- On a forklift's lift ram, a leaf chain passes over a sheave on each side. If the carriage catches, the chain goes slack and can rise off its sheave. This part limits that rise.
- Datum: the sheave's axis and the truck's centre plane.
- Sheave: 84 to 114 mm from the centre plane, rim radius 58. The chain is 14 thick, with its top 63 above the axis.
- Support: the side of an upright steel strap, 47 from the centre plane and 35 wide.
- The left copy also carries a small steel keeper at its outer end, for a pulley that begins 119 out. The keeper is 30 long and stands 61 to 76 above the axis.
- Load: a fitter's hand, 100 N at the free end.
- Two on each truck, 400 a year.

A flat arm over the chain limits its rise; a full hood would hide the chain from inspection. The arm is S355, 4 mm thick and 35 wide, the same width as the strap, so the weld runs across both evenly.

The arm is welded to the strap with its underside 67 mm above the axis. At 72 mm a slack chain could rise 9 mm. Its lower side would then be level with the sheave's rim, and nothing would stop it from slipping sideways on to the rim. At 67 mm the chain can rise only 4 mm and stays 5 mm deep in its groove. Whether it always drops back must still be tested. The keeper has its own height, and the arm meets its inner end 67 to 71 above the axis. The model below draws only the arm, from its own underside up. It reaches 121 mm out, 7 past the sheave, and on the left this end meets the keeper.

On the right, a hand on the end gives 100 N x 74 mm over 93 mm³, or 79 MPa. On the left the keeper brings the free end out to 151 mm, and 100 N x 104 mm gives 111 MPa, under a third of the steel's yield point of 355. The blank is laser-cut, with its two outer corners rounded to 6 mm. One shape serves both sides.

The part in CadQuery (millimetres):

```python
"""Chain guard, drawn for the right side. x runs out from the truck's centre plane, y = 0 is over the sheave's axis, and z = 0 is the arm's underside, which is welded on 67 above the axis."""

import cadquery as cq

STRIP_T = 4  # the arm's thickness

SHEAVE_X = 99
PULLEY_W = 80
STRAP_T = 6
STRAP_W = 35
CHAIN_GUARD_END = SHEAVE_X + 22
STRAP_OUT = PULLEY_W / 2 + 1 + STRAP_T

guard = (
    cq.Workplane("XY", origin=(STRAP_OUT, 0, 0))
    .box(CHAIN_GUARD_END - STRAP_OUT, STRAP_W, STRIP_T, centered=(False, True, False))
    .edges("|Z and >X")
    .fillet(6)
)

result = guard
```
